- Ends the port wing of a drone with an upturned tip, to cut drag from the tip vortex.
- Datum: outer face of the last rib, on the spar's axis.
- Rib: 4 mm thick. The wing's section there runs from 71 mm ahead of the axis to 224 mm aft, and from 28 mm above it to 24 mm below. The rib's edge lies 0.55 mm inside that section. The wing's skins are 0.5 mm thick and end 0.3 mm short of the middle of the rib's thickness.
- Spar: 29.4 mm tube, standing 38 mm out of the rib.
- Room: no more than 200 mm outward and 160 mm up.
- Air load: about 45 N at 3 g, plus knocks in handling.
- Weight matters here more than anywhere else on the wing.
- One per aircraft, 60 a year; the other side is its mirror image.

A hollow, double-curved tip with a socket inside would need a split mould and a glued insert. At 60 a year it is printed in PA12 powder in one piece.

The tip reaches about 177 mm out and 117 mm up. Its walls are 1.05 mm at the rib and grow to 1.2 mm, with more along the swept leading edge. The slender upper end is left solid.

A rim laps the rib's edge by 1.7 mm. It leaves a 0.6 mm seam to the wing's skins and stands about 0.5 mm proud of them. Behind it, a 1.2 mm end wall gives a flat face to glue on the rib. Four holes of 18 to 24 mm in that wall let the loose powder out and save weight.

The spar enters a 29.6 mm socket, which leaves 0.1 mm per side for glue. A thin upright web ties the socket to the upper and lower walls. The air load then goes into the spar over 38 mm of length and does not peel the end wall off the rib.

The model, in FreeCAD:

```python
"""Wing tip port. X runs outward from the aircraft's middle, Y aft, and Z up from the wing's chord plane; the brief's datum lies at (2302, 296, 12)."""

import math
import FreeCAD as App
import Part
from FreeCAD import Vector

SKIN = 0.8
THIN_SKIN = 0.5  # of the outer wings, the tail, the control surfaces and the fairings round the boom tubes
PROUD, END_PROUD = 0.4, 0.6  # printed fairings are this much thicker than the skins, outward; those at the end of a thin skin
GLUE = 0.1
SEAM = 0.3
PLY_MID = 4
WING_Z = 877
WEDGE, DROOP = 8.4, 4.4
UP, LOW = WEDGE + DROOP, WEDGE - DROOP
BOOM_X = 960
SADDLE_HALF = 65
TIP_X = 2300
WING_TE = 520  # the wing's trailing edge, along Y
SADDLE_SECTION = (0, WING_TE, 65, 48, UP, LOW)
OUTER = [(BOOM_X + SADDLE_HALF, *SADDLE_SECTION), (TIP_X, 225, WING_TE, 40, 12, UP, LOW)]
WINGLET = [(TIP_X + SEAM, 0, 0, OUTER[1][1:]), (2340, 0, 2, (232, 520, 39, 12, UP, LOW)), (2385, 3, 12, (242, 521, 36, 12, 12, 4)),
           (2426, 16, 36, (262, 523, 29, 11, 10, 4)), (2452, 44, 62, (304, 528, 19, 8, 8, 3.5)), (2466, 84, 76, (368, 536, 13, 6, 7, 3.5)),
           (2473, 115, 80, (432, 544, 8, 4, 6.5, 3.5)), (2475, 128, 81, (478, 546, 4, 3, 6, 3.5))]
SPAR_Z = 889
REAR_Y = 296
OUTER_SPAR = (29.4, 26.6)
TIP_SOCKET, TIP_WALL = 40, 1.2  # the outer spar runs on into the upturned tip


def sin(angle):
    return math.sin(math.radians(angle))


def cos(angle):
    return math.cos(math.radians(angle))


def even(rows, count):
    """Rows at even steps, on curves that pass through the given ones and never overshoot them."""
    steps = [math.hypot(b[0] - a[0], max(abs(v - u) for u, v in zip(a[1:], b[1:]))) for a, b in zip(rows, rows[1:])]
    rates = [[(v - u) / h for u, v in zip(a, b)] for a, b, h in zip(rows, rows[1:], steps)]
    slopes = [rates[0], *([2 * p * q / (p + q) if p * q > 0 else 0 for p, q in zip(a, b)] for a, b in zip(rates, rates[1:])), rates[-1]]
    run, out = [0], []
    for step in steps:
        run.append(run[-1] + step)
    for i in range(count):
        s = i * run[-1] / (count - 1)
        k = min(sum(r <= s for r in run), len(steps)) - 1
        t, h = (s - run[k]) / steps[k], steps[k]
        out.append(tuple((1 + 2 * t) * (1 - t) ** 2 * a + t * (1 - t) ** 2 * h * p + t * t * (3 - 2 * t) * b + t * t * (t - 1) * h * q
                         for a, b, p, q in zip(rows[k], rows[k + 1], slopes[k], slopes[k + 1])))
    return out


def bezier(*poles):
    curve = Part.BezierCurve()
    curve.setPoles(list(poles))
    return curve.toShape()


def surface(le, te, high, angle, wall, short=0):
    """One side of an aerofoil in the XY plane, X along the chord; high is negative for the underside."""
    side, chord, slope = math.copysign(1, high), te - le, math.tan(math.radians(angle))
    top, crest, knee = abs(high) - wall, le + 0.3 * chord, te - min(110, 0.38 * chord)
    level = lambda y: (te - y) * slope - wall / cos(angle)
    end, run = te - (short or wall / sin(angle)), knee - crest
    at = lambda y, z: Vector(y, side * z, 0)
    return [bezier(at(le + wall, 0), at(le + wall, 0.55 * top), at(le + 0.12 * chord + wall / 2, top), at(crest, top)),
            bezier(at(crest, top), at(crest + 0.4 * run, top), at(knee - 0.3 * run, level(knee - 0.3 * run)), at(knee, level(knee))),
            Part.makeLine(at(knee, level(knee)), at(end, level(end)))]


def aerofoil(section, wall, blunt):
    """The closed outline one wall inside the section; it ends where it is blunt thick."""
    le, te, high, deep, up, low = section
    short = (wall / cos(up) + wall / cos(low) + blunt) / (math.tan(math.radians(up)) + math.tan(math.radians(low)))
    upper, lower = surface(le, te, high, up, wall, short), surface(le, te, -deep, low, wall, short)
    return Part.Wire([*upper, Part.makeLine(upper[2].Vertexes[-1].Point, lower[2].Vertexes[-1].Point), *lower[::-1]])


def bore(start, way, d, depth):
    return Part.makeCylinder(d / 2, depth, start, way)


def winglet_loft(rows, walls, blunt):
    wires = []
    for (x, _, z_cant), row, wall in zip([(row[0], 0, row[1:3]) for row in rows], rows, walls):
        z, cant = z_cant
        wire = aerofoil(row[3:], wall, blunt)
        turn = App.Rotation(Vector(0, 1, 0), Vector(-sin(cant), 0, cos(cant)), Vector(cos(cant), 0, sin(cant)), "ZXY")
        wire.Placement = App.Placement(Vector(x, 0, z), turn)
        wires.append(wire)
    return Part.makeLoft(wires, True, False, False, 8)


def make_wing_tip_port():
    """The wall thickens past the rib, most where the leading edge sweeps back. Its end wall is glued flat on the rib, and its socket on the spar."""
    rows = even([(x, z, cant, *section) for x, z, cant, section in WINGLET], 30)
    hollow = [(x, z, cant, le + cant / 20, *rest) for x, z, cant, le, *rest in rows[:-6]]
    face = Vector(TIP_X + (PLY_MID + GLUE) / 2, REAR_Y, SPAR_Z - WING_Z)
    out = Vector(1, 0, 0)

    frame = Part.makeBox(TIP_WALL, 600, 200, face - Vector(0, 300, 100))
    for y, d in ((-40, 20), (36, 24), (66, 22), (94, 18)):
        frame = frame.cut(bore(face + Vector(-1, y, 0), out, d, TIP_WALL + 2))
    socket = bore(face, out, OUTER_SPAR[0] + 2 * (GLUE + TIP_WALL), TIP_SOCKET)
    web = Part.makeBox(TIP_SOCKET, TIP_WALL, 200, face - Vector(0, TIP_WALL / 2, 100))
    frame = frame.multiFuse([socket, web]).removeSplitter()

    part = winglet_loft(rows, [-END_PROUD] * len(rows), 1.2)
    walls = [min(THIN_SKIN - GLUE / 2 + k * GLUE, SKIN + PROUD - END_PROUD) for k in range(len(hollow))]
    part = part.cut(winglet_loft(hollow, walls, 1).cut(frame))
    part = part.cut(bore(face - out, out, OUTER_SPAR[0] + 2 * GLUE, TIP_SOCKET + 2))
    return part.removeSplitter()


result = make_wing_tip_port()
Part.show(result)
```
